This hub ties a holding brake's lined disc to a motor shaft, and the disc must float along it. Distances run rearward from the shaft's shoulder.

- Shaft: 34.98 across, shoulder 48; circlip at 20. Key 10 wide and 18 long, round-ended, centred at 10, its top 20.5 from the axis.
- Disc: 2.75 thick, at 10.25 to 13 when braked. Internal spline of module 2, 34 teeth, 20°, 64 across its tips.
- The disc comes on from the rear over a 62 mm bearing, with the hub already fitted, and must find the teeth unseen.
- Fixed plate: 76.5 hole, from 3.5 to 9.25. Armature: 64 hole, from 14.
- Torque 47 N m, either way.
- 4,000 a year.

The torque puts 47 / 0.0175 = 2,690 N on the key. On 8 mm of straight flank, 3 mm high, that is 112 MPa, which C45 carries.

The hub is turned, its keyway broached and its 34 teeth hobbed. The teeth are 72 across and run from 5 to 13, so they stop short of the armature. On both sides the boss is 50 across, below the 63 mm tooth root, and the hob runs out freely.

At the rear the teeth are chamfered down to their roots over 1.2 mm. This centres the disc and helps the splines enter. It leaves 1.55 mm of full tooth under the disc: 1,380 N over 34 x 4 x 1.55 mm² is under 7 MPa if all teeth share.

Teeth 0.12 thinner than nominal let the disc float, at the price of 0.2° of play.

The part in FreeCAD (millimetres):

```python
"""Brake hub."""

import math
import FreeCAD as App
import Part
from FreeCAD import Vector

LEAD_IN = 0.5


def polar(radius, angle):
    return Vector(radius * math.cos(math.radians(angle)), radius * math.sin(math.radians(angle)), 0)


KEY_W = 10
HUB_SEAT = 35
BRAKE_AT = 126
BRAKE_GAP = 0.25
ARMATURE_T = 7.75
DISC_T = 2.75
LINING_T = 1
ARMATURE_AT = BRAKE_AT - BRAKE_GAP - ARMATURE_T
DISC_AT = ARMATURE_AT - LINING_T - DISC_T
HUB_AT = 104
HUB_L = 20
HUB_BOSS = 50
HUB_TEETH_L = 8
HUB_TEETH_LEAD = 1.2
HUB_KEYWAY = 20.8
MODULE, TEETH, BACKLASH = 2, 34, 0.12


def section(points):
    """The face of a turned shape, through (diameter, z)."""
    corners = [Vector(d / 2, 0, z) for d, z in points]
    return Part.Face(Part.makePolygon(corners + corners[:1]))


def spline(root, tip, thicker):
    """Involute teeth of 20 degrees between two radii, with a tooth on +x."""
    pitch, pressure = MODULE * TEETH / 2, math.radians(20)
    base = pitch * math.cos(pressure)

    def half(radius):
        angle = math.acos(min(base / radius, 1))
        return math.degrees((math.pi * MODULE / 2 + thicker) / (2 * pitch) + math.tan(pressure) - pressure - math.tan(angle) + angle)

    edges = []
    for k in range(TEETH):
        mid, step = 360 / TEETH * k, 360 / TEETH
        rising = [polar(r, mid - half(r)) for r in (root, pitch, tip)]
        falling = [polar(r, mid + half(r)) for r in (tip, pitch, root)]
        edges += [
            Part.Arc(*rising).toShape(),
            Part.Arc(rising[-1], polar(tip, mid), falling[0]).toShape(),
            Part.Arc(*falling).toShape(),
            Part.Arc(falling[-1], polar(root, mid + step / 2), polar(root, mid + step - half(root))).toShape(),
        ]
    return Part.Face(Part.Wire(edges))


HUB_TIP = MODULE * (TEETH + 2)
HUB_TEETH_END = DISC_AT + DISC_T - HUB_AT
HUB_TEETH_FROM, HUB_ROOT = HUB_TEETH_END - HUB_TEETH_L, HUB_TIP - 4.5 * MODULE
HUB_OUTSIDE = [(HUB_BOSS - 1, 0), (HUB_BOSS, LEAD_IN), (HUB_BOSS, HUB_TEETH_FROM), (HUB_TIP, HUB_TEETH_FROM), (HUB_TIP, HUB_TEETH_END - HUB_TEETH_LEAD),
               (HUB_ROOT - 1, HUB_TEETH_END), (HUB_BOSS, HUB_TEETH_END), (HUB_BOSS, HUB_L - LEAD_IN), (HUB_BOSS - 1, HUB_L)]  # the teeth are chamfered to their roots, and centre the disc
HUB_INSIDE = [(HUB_SEAT + 1.6, 0), (HUB_SEAT, 0.8), (HUB_SEAT, HUB_L - 0.3), (HUB_SEAT + 0.6, HUB_L)]

teeth = spline(HUB_ROOT / 2, HUB_TIP / 2 + 0.2, -BACKLASH).extrude(Vector(0, 0, HUB_L))

# the revolution starts in a gap between teeth, so that its seam splits no tooth
profile = section(HUB_OUTSIDE + HUB_INSIDE[::-1]).rotated(Vector(0, 0, 0), Vector(0, 0, 1), 180 / TEETH)
turned = profile.revolve(Vector(0, 0, 0), Vector(0, 0, 1), 360)

keyway = Part.makeBox(HUB_KEYWAY, KEY_W, HUB_L, Vector(0, -KEY_W / 2, 0))

result = teeth.common(turned).cut(keyway)
Part.show(result)
```
